A welding robot stands on a hollow, tapered stand. This part is one of the two full-width walls of that stand.

- Datum: the upper face of the foot plate. The top plate's underside lies 402 mm above it.
- Over its outer faces the stand measures 596 mm square at the bottom and 444 mm square at the top. All four walls lean inward alike.
- Two narrower walls fit between the inner faces of the full-width ones.
- Together the four walls carry 630 kg and 7 kN m of overturning from any direction. A runaway stop adds a single twist of 18 kN m about the vertical.
- Indoors, with weld spatter and grinding dust.
- 600 a year.

The wall has to close a stiff box and be cheap to cut and weld. It is a flat trapezium of 10 mm S235, laser cut: 596 mm along the bottom, about 445 mm along the top and 407 mm up the slope.

Stress is low. At the narrow top the box is about 434 mm square at mid-wall, so 18 kN m gives 18 × 10⁶ / (2 × 434² × 10) = 5 MPa of shear. The thickness goes into stiffness and sound welds.

The wall leans 10.7°, yet its edges stay square, which saves bevelling. The inner lower edge stands on the foot and the outer upper edge meets the top plate. A wedge of 10 × sin 10.7° = 1.9 mm stays open at each joint: outside at the foot, where the fillet weld bridges it, and inside at the top. There are no holes or tabs. The outer edges are ground and the wall is painted with the finished stand.

The model, in CadQuery:

```python
"""Pedestal side, drawn flat: x runs along the lower edge, y up the slope, and the outer face is at z = 0.

In the stand it leans inward, and the origin, on the outer lower edge, lies 1.9 mm above the foot plate.
"""

import math
import cadquery as cq

PEDESTAL_H = 450
FOOT_T = 20
TOP_T = 28
WALL_LOW, WALL_HIGH, WALL_T = 596, 444, 10
WALL_H = PEDESTAL_H - FOOT_T - TOP_T
WALL_LEAN = math.degrees(math.atan((WALL_LOW - WALL_HIGH) / 2 / WALL_H))

slope = (WALL_H - WALL_T * math.sin(math.radians(WALL_LEAN))) / math.cos(math.radians(WALL_LEAN))
low = WALL_LOW / 2
high = low - slope * math.sin(math.radians(WALL_LEAN))

result = (
    cq.Workplane("XY")
    .polyline([(-low, 0), (low, 0), (high, slope), (-high, slope)])
    .close()
    .extrude(-WALL_T)
)
```
